This is the bottom plate of a small wheeled robot, 50 a year. Its underside runs 25 mm over the ground. From the base's middle, x rearward, it backs bumpers on an outline of 720 x 440, corners 42. Two drive wheels, 150 x 40, turn on an axle at x = 0, with inner faces 170 from the centre line. They go in from below and move 8 up and down, with 80 mm gear flanges that begin at 135. Castors swivel at x = ±288, y = ±150 and sweep 122 across; the front pair also sways 3 each way. Two upright steel plates stand on it at x = ±213, with a 14 kg battery between. Also welded to it are the rear castors' seats, with legs at y = ±80 from x = 243 to 333, and two plates at y = ±134 from x = -213 to -95, which carry the drive wheels' swing arms on pivots at x = -120. The robot weighs up to 130 kg, and its castors trail by 22. M4 screws from below hold a bracket at (-296, ±25) and units at (75, -75), (175, 75), (240, -40) and (310, 40). The bumpers' leads enter at (-360, 52) and (360, -52).

Everything here is an outline with openings, so the plate is laser-cut from S235, which also welds readily to the uprights. At 7.94 thick, the 260 mm strip between the wheel openings sags about 0.1 mm under the battery's 137 N over a span of 426. The wheels load the plate harder. Half the robot's weight on one rear castor, 638 N, acts up to 92 out from its seat's leg: 59 N m on a section of 90 x 7.94, or 62 MPa. The whole 1275 N on the two pivots would bend the 260 strip with 93 N m, or 34 MPa. S235 yields at 235, so the thickness is enough.

The wheel openings are 164 x 83. They let a whole wheel drop out downward, and they reach in to 130, so the gear flange clears when the wheel sinks. The rear castors get round holes of 125. The front ones get slots 6 longer, for their sway. These openings leave a rim of 6.5 at its narrowest, which still backs the bumpers.

Six M4 holes are countersunk from below, so no head takes ground clearance. A slot 10 wide runs 28 in from each end for the bumper's lead.

The part in FreeCAD (millimetres):

```python
"""Chassis floor."""

import FreeCAD as App
import Part
from FreeCAD import Vector

FLOOR_T = 7.94
CLEAR = {2.5: 2.9, 3: 3.4, 4: 4.5, 5: 5.5, 6: 6.6, 8: 9}
SUNK_HEAD = 2.24  # ISO 10642: head diameter over thread diameter
SINK = 0.3  # countersunk heads lie so far under the surface
LENGTH, WIDTH, CORNER_R = 720, 440, 42
BUMPER_LEAD_Y = 52
CASTOR_X = 288
CASTOR_Y = 150
CASTOR_ROOM = 125
CASTOR_SWAY = 6
WHEEL_D = 150
WHEEL_W = 40
WHEEL_Y = 170
GEAR_FLANGE_T = 8
SWING_Y = 143
SENSOR_X = -327
SENSOR_FOOT = 45
WHEEL_DRIVER = (125, 130, 180, 52)  # x, length, width, height
NAVIGATOR = (275, 100, 110, 62)


def rounded_box(x, y, length, width, r, over=0):
    """A plate centred on x, y with round corners, which goes past both sides of the floor by over."""
    box = Part.makeBox(length, width, FLOOR_T + 2 * over, Vector(x - length / 2, y - width / 2, -over))
    upright = [e for e in box.Edges if abs(e.CenterOfMass.z - FLOOR_T / 2) < 0.01]
    return box.makeFillet(r, upright)


def slot(x, y, spacing, d):
    """A cutter for a slot along x, with its end arcs' centres spacing apart."""
    a, r, z = spacing / 2, d / 2, -1
    wire = Part.Wire([
        Part.LineSegment(Vector(x - a, y - r, z), Vector(x + a, y - r, z)).toShape(),
        Part.Arc(Vector(x + a, y - r, z), Vector(x + a + r, y, z), Vector(x + a, y + r, z)).toShape(),
        Part.LineSegment(Vector(x + a, y + r, z), Vector(x - a, y + r, z)).toShape(),
        Part.Arc(Vector(x - a, y + r, z), Vector(x - a - r, y, z), Vector(x - a, y - r, z)).toShape(),
    ])
    return Part.Face(wire).extrude(Vector(0, 0, FLOOR_T + 2))


def countersunk(x, y, m):
    """A cutter for a through hole with its countersink on the underside."""
    d = CLEAR[m]
    sink = SUNK_HEAD * m + 2 * SINK  # diameter of a countersink at the mouth
    flare = 4  # how far its cone goes on beyond the mouth
    hole = Part.makeCylinder(d / 2, FLOOR_T + 2, Vector(x, y, -1))
    cone = Part.makeCone(sink / 2 + flare, d / 2 - 0.2, (sink - d) / 2 + flare + 0.2, Vector(x, y, -flare))
    return hole.fuse(cone)


SENSOR_SCREWS = [(SENSOR_X + SENSOR_FOOT - 14, y) for y in (-25, 25)]


def unit_screws(unit):
    """Two screws from below, on a diagonal of an electronic unit."""
    x, length, width, _ = unit
    return [(x + side * (length / 2 - 15), side * (width / 2 - 15)) for side in (-1, 1)]


FLOOR_SCREWS = SENSOR_SCREWS + unit_screws(WHEEL_DRIVER) + unit_screws(NAVIGATOR)

floor = rounded_box(0, 0, LENGTH, WIDTH, CORNER_R)
inner, outer = SWING_Y - GEAR_FLANGE_T - 5, WHEEL_Y + WHEEL_W + 3
cutters = []
for side in (-1, 1):
    cutters.append(Part.makeCylinder(CASTOR_ROOM / 2, FLOOR_T + 2, Vector(CASTOR_X, side * CASTOR_Y, -1)))
    cutters.append(slot(-CASTOR_X, side * CASTOR_Y, CASTOR_SWAY, CASTOR_ROOM))
    cutters.append(rounded_box(0, side * (inner + outer) / 2, WHEEL_D + 14, outer - inner, 4, over=1))
    cutters.append(slot(side * LENGTH / 2, -side * BUMPER_LEAD_Y, 56 - 10, 10))  # for the bumpers' leads
cutters += [countersunk(x, y, 4) for x, y in FLOOR_SCREWS]

result = floor.cut(cutters)
Part.show(result)
```
